This vessel holds the helium and neon of a small laser tube, at about 4 mbar, against 1 bar outside. Lengths run from its open end, which a 30 mm glass disc closes.

Inside, on the axis, is a glass rod, 12 mm across from 36 to 119 mm. It must be sealed in near its rear end, so that current passes only through its bore. At 20 mm a 26.6 mm metal disc centres its front. Behind the rod come parts 10 mm across, then the anode's disc, backed at 155.5 mm. The anode's pin leaves on the axis in a 2 mm glass bead. All this glass expands 3.3 × 10⁻⁶ per K.

Outside, a magnet with a 38 mm bore slides on from the anode end and covers 26.5 to 128.5 mm; its clamp starts at 22.5 mm. A pumping tube, 4 mm outside and 2 mm inside, is fused on at the side, where 36 mm from the axis is free.

Up to 90 °C; 1,000 a year.

Glass holds the gas, insulates the anode and fuses to its neighbours. Borosilicate 3.3 matches their expansion, so the joints do not crack on cooling. Precision-bore tube is shaped on a glass lathe, its neck shrunk onto a mandrel, and then annealed.

- **Bulb:** 30 mm outside with a 1.5 mm wall. The 27 mm bore leaves the centring disc 0.2 mm all round, and the magnet clears the glass by 4 mm. Hoop stress is 0.1 MPa × 15/1.5 = 1 MPa, in compression.
- **Neck:** 12.1 mm bore, gripping the rod over some 14 mm for a frit seal. Its shoulder is rounded 3 mm.
- **Closed end:** 1.5 mm thick with a 2.1 mm hole for the bead. Bending gives 1.24 × 0.1 MPa × (6.05/1.5)² = 2.0 MPa, doubled at the hole to 4.0 MPa. I allow 7 MPa.
- **Side pip:** 12 mm from the open end, between end disc and centring disc. It reaches 21.5 mm from the axis and could not pass the magnet's bore, so it stays ahead of the clamp.

CAD program (CadQuery, mm):

```python
"""Envelope. The gas reservoir; its neck, shrunk on a mandrel, holds the rod. It is pumped and filled through the side pip."""

import cadquery as cq

ROD_D = 12
ROD_LENGTH = 127
MIRROR_T = 4
GLUE = 0.1
CUP_FLOOR = 1
PUSH_LENGTH = 9
REACH = ROD_LENGTH / 2 + MIRROR_T + CUP_FLOOR + PUSH_LENGTH
TUBE_D = 30
TUBE_WALL = 1.5
BULB = 96
SHOULDER = 8
SHOULDER_R = 3
PIN_HEAD = 0.5
BEAD_D = 2
NECK_D, TUBE_LENGTH = ROD_D + GLUE + 2 * TUBE_WALL, 2 * REACH + PIN_HEAD + TUBE_WALL
PIP_Z = 12
PIP_D = 4
PIP_WALL = 1
PIP_LENGTH = 8
TUBE_PROFILE = [(0, 0), (TUBE_D / 2, 0), (TUBE_D / 2, BULB), (NECK_D / 2, BULB + SHOULDER), (NECK_D / 2, TUBE_LENGTH), (0, TUBE_LENGTH)]
PIP = cq.Workplane("YZ", origin=(TUBE_WALL - TUBE_D / 2, 0, PIP_Z))

envelope = (
    cq.Workplane("XZ")
    .polyline(TUBE_PROFILE)
    .close()
    .revolve(360, (0, 0, 0), (0, 1, 0))
    .edges("%CIRCLE and (not <Z)")
    .fillet(SHOULDER_R)
    .faces("<Z")
    .shell(-TUBE_WALL)
    .faces(">Z")
    .workplane()
    .hole(BEAD_D + GLUE)
)

pip = PIP.circle(PIP_D / 2).extrude(-PIP_LENGTH)
pip_bore = PIP.workplane(offset=-PIP_LENGTH).circle(PIP_D / 2 - PIP_WALL).extrude(PIP_LENGTH + 1)

result = envelope.union(pip).cut(pip_bore)
```
